This plate is the backbone of a forklift's side pod; 12 a year. Sizes are (y from the pod's front, z above the floor).

**Mast side:**
- Two rails on welded pads: M8 screws from y 150 to 1,350 every 80, at z 222 and 422, reaching 16 into the plate.
- Rack: eight M6 every 150, centred on (728, 324).
- Bridge flange 200 x 330 at (1500, 220): M16 screws at ±45 by ±40 and ±110, 16 mm dowels at ±75 in height. It needs a true seat.

**Pod side:**
- Wheel bulkheads, in pairs about y 245 and 1,355.
- Terminal box: M5 at y 695.5 and 1,024.5, z 380.
- A 67.5 mm pinion at (1160, 279) withdraws through the plate; its cover takes M5 at ±46.

A post ends at y 105, the pod at 1,600. The deck's underside is at z 460; keep 35 off the floor. The mast presses 14.5 kN down, and 8 kN up 295 behind.

Taken as a beam between the wheel bulkheads, with 14.5 kN at mid-span, the plate sees 4.0 kN m. At 20 x 415 mm that is 7 MPa, so strength does not set the thickness. The screws do: M8 threads 16 mm deep need more than 16 mm of plate, and the bridge's seat takes some away. I use 20 mm S355.

The outline, 1,495 x 415, and the largest hole are laser-cut; the other holes are narrower than the plate is thick, and are drilled. The bridge's seat is milled 3 mm deep once the pod is welded, because welding bows the plate; 17 mm stays under the M16 heads. It runs out at the rear and lower edges and leaves 4 mm in front of the flange and above it, so the cutter's 11 mm corner stays clear.

A 72 mm hole passes the 67.5 mm pinion. Six M6 holes at z 130 hold the pod on the mill and are plugged afterwards. Dowel holes are reamed and the remaining threads tapped after welding.

The model, in build123d:

```python
"""Far pod wall. It lies flat about its middle plane: the brief's y runs along x and its z along y, and the mast side faces +z."""

import math
from build123d import *

CLEAR = {3: 3.4, 4: 4.5, 5: 5.5, 6: 6.6, 8: 9, 10: 11, 12: 13.5, 16: 17.5, 24: 26}  # clearance holes by thread
POD_L = 1600
DECK_Z = 468
DECK_T = 8
UNDER_DECK = DECK_Z - DECK_T
WALL_T = 20
WALL_Z = 45
WALL_SCREWS = [(335 + k * 205, 130) for k in range(6)]  # they plug the holes by which the pod is held for milling
POST_D = 110
POST_Y = -5
WALL_Y = POST_Y + POST_D
RAIL_Z, RAIL_Y, RAIL_L, RAIL_PITCH = (222, 422), 110, 1280, 80  # size 35 profile rail
MILL_STOCK = 3
RAIL_HOLES = [RAIL_Y + RAIL_PITCH / 2 + k * RAIL_PITCH for k in range(RAIL_L // RAIL_PITCH)]
SEAT_R = 11
MODULE = 2.5
PINION_TEETH = 25
RACK_SIDE = 25
PINION_R, RACK_PITCH = MODULE * PINION_TEETH / 2, math.pi * MODULE
SHAFT_Y = 1160
SHAFT_Z = 279
ACCESS_D = 72
ACCESS_PITCH = 92
ACCESS_SCREWS = [(SHAFT_Y + a * ACCESS_PITCH / 2, SHAFT_Z) for a in (-1, 1)]
RACK_Y = SHAFT_Y - 55 * RACK_PITCH
RACK_BACK = SHAFT_Z + PINION_R - MODULE + RACK_SIDE
RACK_HOLES, RACK_SCREW_INSET = [150 * (k - 3.5) for k in range(8)], 9
RACK_SCREW_Z = RACK_BACK - RACK_SCREW_INSET
BRIDGE_Y = 1500
BRIDGE_Z = 220
FLANGE_SIZE = (200, 330)
FLANGE_SEAT = (BRIDGE_Y - FLANGE_SIZE[0] / 2 - 4, BRIDGE_Z + FLANGE_SIZE[1] / 2 + 4)  # the corner of its milled seat on the pod
BRIDGE_BOLTS = [(a * 45, b) for a in (-1, 1) for b in (-110, -40, 40, 110)]
BRIDGE_DOWELS = [(0, -75), (0, 75)]
DEVICES = {
    "Wheel servo drive": (150, 95, 35, 4, 4), "Reach servo drive": (120, 80, 32, 4, 3), "Pump controller": (130, 90, 45, 5, 3),
    "Pod terminal box": (312, 70, 50, 5, 13), "Mast terminal box": (390, 60, 45, 5, 17),
    "Navigation computer": (150, 130, 55, 4, 6), "Motion controller": (130, 110, 40, 4, 4), "Safety controller": (200, 100, 70, 4, 8),
    "Terminal strip": (200, 60, 45, 4, 8), "DC converter": (190, 100, 45, 4, 3), "Distribution block": (210, 60, 50, 5, 8),
    "Main fuse holder": (90, 45, 40, 5, 2), "Control fuse holder": (50, 30, 30, 4, 2), "Main contactor": (80, 66, 72, 5, 3), "Precharge resistor": (70, 30, 20, 4, 2),
    "Charging contact block": (160, 90, 30, 6, 1), "QR floor reader": (70, 70, 45, 4, 1), "Radio": (230, 70, 16, 4, 1),
}
POD_BOX_AT = (860, 380)


def holes(points, d):
    with Locations(*points):
        Circle(d / 2, mode=Mode.SUBTRACT)


def rectangle(x0, x1, y0, y1, r=0, mode=Mode.ADD):
    with Locations(((x0 + x1) / 2, (y0 + y1) / 2)):
        if r:
            RectangleRounded(abs(x1 - x0), abs(y1 - y0), r, mode=mode)
        else:
            Rectangle(abs(x1 - x0), abs(y1 - y0), mode=mode)


def ears(length, screw):
    return [(a * (length / 2 + 1.5 * screw + 1), 0) for a in (-1, 1)]


def device_screws(name, at=(0, 0)):
    length, _, _, screw, _ = DEVICES[name]
    return [(at[0] + x, at[1] + y) for x, y in ears(length, screw)]


side = -1

with BuildPart() as wall:
    with BuildSketch():
        rectangle(WALL_Y, POD_L, WALL_Z, UNDER_DECK)
        holes([(y, z) for y in RAIL_HOLES for z in RAIL_Z], 8)
        holes([(RACK_Y + y, RACK_SCREW_Z) for y in RACK_HOLES], 6)
        holes([(BRIDGE_Y + y, BRIDGE_Z + z) for y, z in BRIDGE_BOLTS], CLEAR[16])
        holes([(BRIDGE_Y + y, BRIDGE_Z + z) for y, z in BRIDGE_DOWELS], 16)
        holes(device_screws("Pod terminal box", POD_BOX_AT) + ACCESS_SCREWS, 5)
        holes([(SHAFT_Y, SHAFT_Z)], ACCESS_D)
        holes(WALL_SCREWS, 6)
    extrude(amount=WALL_T / 2, both=True)
    with BuildSketch(Plane.XY.offset(-side * WALL_T / 2)):
        rectangle(FLANGE_SEAT[0], POD_L + 20, WALL_Z - 20, FLANGE_SEAT[1], SEAT_R)
    extrude(amount=MILL_STOCK, both=True, mode=Mode.SUBTRACT)

result = wall.part
```
